Each rotor of a sun-powered craft turns at 6,000 rpm, a quarter of its motor's speed. Design the wheel on the rotor shaft. Depths run down from the flange face of the bush above it.

- The nylon pinion has 12 teeth, module 0.3, 20 degrees, profile shift +0.3. It is 9 mm away and spans depths 1.6 to 4.6 mm.
- The shaft is a plain 1.5 mm steel pin, with no flat or key.
- Rotor lift, 0.43 N, must pass up into the bush's 4 mm flange. The shaft floats by 0.2 mm.
- A wooden beam passes overhead at depth 1 mm, from 3.3 mm off the axis.
- The propeller hub starts at depth 6.9 mm.
- Peak torque is 8 mN m. It runs dry, in open air.

Eight are needed a year, each as light as possible.

The 4:1 ratio and 9 mm centres give 48 teeth, with a shift of -0.3 to match the pinion. Acetal runs dry against the pinion and the bronze bush. Peak tooth force is only 8 / 7.2 = 1.1 N, so a 2 mm face is enough, and the longer pinion covers it through the float.

A hub 4 mm across rises 2 mm above the teeth. Its top is the thrust face on the bush, and it drops the 14.8 mm toothed rim to about 1.1 mm below the beam.

With no key, the bore must grip: 1.45 mm, H9, pressed on the 1.5 mm pin over the 4 mm height, less a 0.3 mm lead-in at the hub end. Five 3.2 mm holes lighten the web and leave about 1 mm of rim under the teeth.

The blank is turned, drilled in a jig, then hobbed on its bore, so the teeth run true to the shaft.

The model, in build123d:

```python
"""Gear. Its hub's top is the thrust face that runs on the bush above it.
z = 0 is the lower face of the teeth and z runs up; with the hub on the bush, depth = 4 - z."""

import math
from build123d import *

ENDS = (-1, 1)
MODULE = 0.3
GEAR_TEETH = 48
SHIFT, BACKLASH, PRESSURE_ANGLE = 0.3, 0.03, 20
LEAD_IN = 0.3
SHAFT_D = 1.5
SHAFT_BORE = SHAFT_D - 0.05
GEAR_FACE, GEAR_HUB_D, GEAR_HUB_H = 2, 4, 2
GEAR_HOLES, GEAR_HOLE_D, GEAR_HOLE_R = 5, 3.2, 4.1
ON_FLOOR = (Align.CENTER, Align.CENTER, Align.MIN)


def turned(x, y, angle):
    c, s = math.cos(math.radians(angle)), math.sin(math.radians(angle))
    return round(x * c - y * s, 6), round(x * s + y * c, 6)


def tip_diameter(teeth, shift):
    return MODULE * (teeth + 2 + 2 * shift)


def toothed(teeth, shift):
    """Involute outline with a tooth on +x."""
    angle, pitch = math.radians(PRESSURE_ANGLE), MODULE * teeth / 2
    base, tip = pitch * math.cos(angle), tip_diameter(teeth, shift) / 2
    root = tip - 2.25 * MODULE
    thickness = MODULE * (math.pi / 2 + 2 * shift * math.tan(angle)) - BACKLASH

    def flank(r, way, middle):
        roll = math.acos(min(base / r, 1))
        half = thickness / (2 * pitch) + math.tan(angle) - angle - math.tan(roll) + roll
        return turned(r, 0, middle + way * math.degrees(half))

    start, step = max(base, root), 360 / teeth
    radii = (start, (start + tip) / 2, tip)
    with BuildSketch() as wheel:
        with BuildLine():
            for middle in (k * step for k in range(teeth)):
                for way in ENDS:
                    ThreePointArc(*(flank(r, way, middle) for r in radii))
                    if root < base:
                        Line(flank(root, way, middle), flank(base, way, middle))
                ThreePointArc(flank(tip, -1, middle), turned(tip, 0, middle), flank(tip, 1, middle))
                Line(flank(root, 1, middle), flank(root, -1, middle + step))
        make_face()
    return wheel.sketch


with BuildPart() as gear:
    extrude(toothed(GEAR_TEETH, -SHIFT), amount=GEAR_FACE)
    Cylinder(GEAR_HUB_D / 2, GEAR_FACE + GEAR_HUB_H, align=ON_FLOOR)
    with Locations((0, 0, GEAR_FACE + GEAR_HUB_H)):
        CounterSinkHole(SHAFT_BORE / 2, SHAFT_BORE / 2 + LEAD_IN, counter_sink_angle=90)
    with PolarLocations(GEAR_HOLE_R, GEAR_HOLES):
        Hole(GEAR_HOLE_D / 2)

result = gear.part
```
